A robot's claw has two jaws, each a ladder of two side plates with round bars between them. Design the side plate; 100 a year.

Positions are from the jaw's pivot, as inward toward the claw's middle and down toward the tips:
- Pivot: an 8 mm pin in a bronze bush with an 11 mm seat.
- Drive bar: 24.3 inward, 9.3 up. It turns the jaw with up to 20 Nm, shared by both plates.
- Two gripping bars: 9.3 inward, 45.1 and 82.9 down. They carry rubber pads 16 mm across. All bars have M4 threads in their ends.
- Only the pads may touch the load. A pipe, 32 mm across or more, settles between them.
- The jaw swings 59 degrees open and 18 closed.
- It gets wet, muddy and washed.

This is a flat lever with four holes, so it is laser-cut. Stainless 304 needs no paint, which would soon wear off on a claw. At 4 mm thick the plate gives the bush a proper seat. Each plate takes 10 Nm at its pivot, where 22 mm of width less the 11 mm hole makes about 35 MPa.

The outline runs round the holes: 11 mm of radius at the pivot, and 7 at each bar. The pads have a radius of 8 mm, so the rubber stands 1 mm proud of the steel.

Between the gripping bars the inner edge is hollowed out in an arc of 13.2 mm radius. A pipe can sink in there and still rest on rubber. About 15 mm of plate remains behind it. A second hollow lies between the drive bar and the upper pad.

The bars' holes are 4.2 mm, close on their M4 screws, so the ladder stays square. Only the bush's seat is reamed.

The part in CadQuery (millimetres):

```python
"""Jaw plate, in the YZ plane. The origin is on the claw's middle line, 42 inward of the pivot and 82 above it; y runs outward, z up."""

import math
import cadquery as cq

CLOSE_M4 = 4.2
SMALL_BUSH = (11, 14, 2.8)
JAW_PIVOT = (42, -82)
JAW_T = 4
TAIL_L, TAIL_ANGLE = 26, 21  # the drive bar's distance from the pivot, and its angle above the way inward
JAW_TAIL = (JAW_PIVOT[0] - TAIL_L * math.cos(math.radians(TAIL_ANGLE)), JAW_PIVOT[1] + TAIL_L * math.sin(math.radians(TAIL_ANGLE)))
GRIP_Z = -146
PAD_R = 37.8
PAD_ANGLE = 30
STICK_D = 25
PAD_RUNGS = [(PAD_R * math.cos(math.radians(PAD_ANGLE)), GRIP_Z + s * PAD_R * math.sin(math.radians(PAD_ANGLE))) for s in (1, -1)]


def heading(a, b):
    return math.degrees(math.atan2(b[1] - a[1], b[0] - a[0]))


def lobed(circles, plane="XY"):
    """What a band encloses that runs anticlockwise round circles (u, v, r); it runs outside one of negative r."""
    spans = []
    for a, b in zip(circles, [*circles[1:], circles[0]]):
        out = math.radians(heading(a, b)) - math.acos((a[2] - b[2]) / math.dist(a[:2], b[:2]))
        spans.append([(c[0] + c[2] * math.cos(out), c[1] + c[2] * math.sin(out)) for c in (a, b)])
    sketch = cq.Workplane(plane).moveTo(*spans[0][0])
    for (_, end), (onward, _) in zip(spans, [*spans[1:], spans[0]]):
        sketch = sketch.lineTo(*end)
        if math.dist(end, onward) > 1e-6:
            sketch = sketch.tangentArcPoint(onward, relative=False)
    return sketch.close()


middle, tip = PAD_RUNGS
throat, vee = (24, -100, -10), (STICK_D, GRIP_Z, -13.2)
plate = (
    lobed([(*tip, 7), (43, GRIP_Z - 8, 10), (*JAW_PIVOT, 11), (*JAW_TAIL, 7), throat, (*middle, 7), vee], "YZ")
    .pushPoints([JAW_PIVOT])
    .circle(SMALL_BUSH[0] / 2)
    .pushPoints([JAW_TAIL, *PAD_RUNGS])
    .circle(CLOSE_M4 / 2)
    .extrude(JAW_T / 2, both=True)
)

result = plate
```
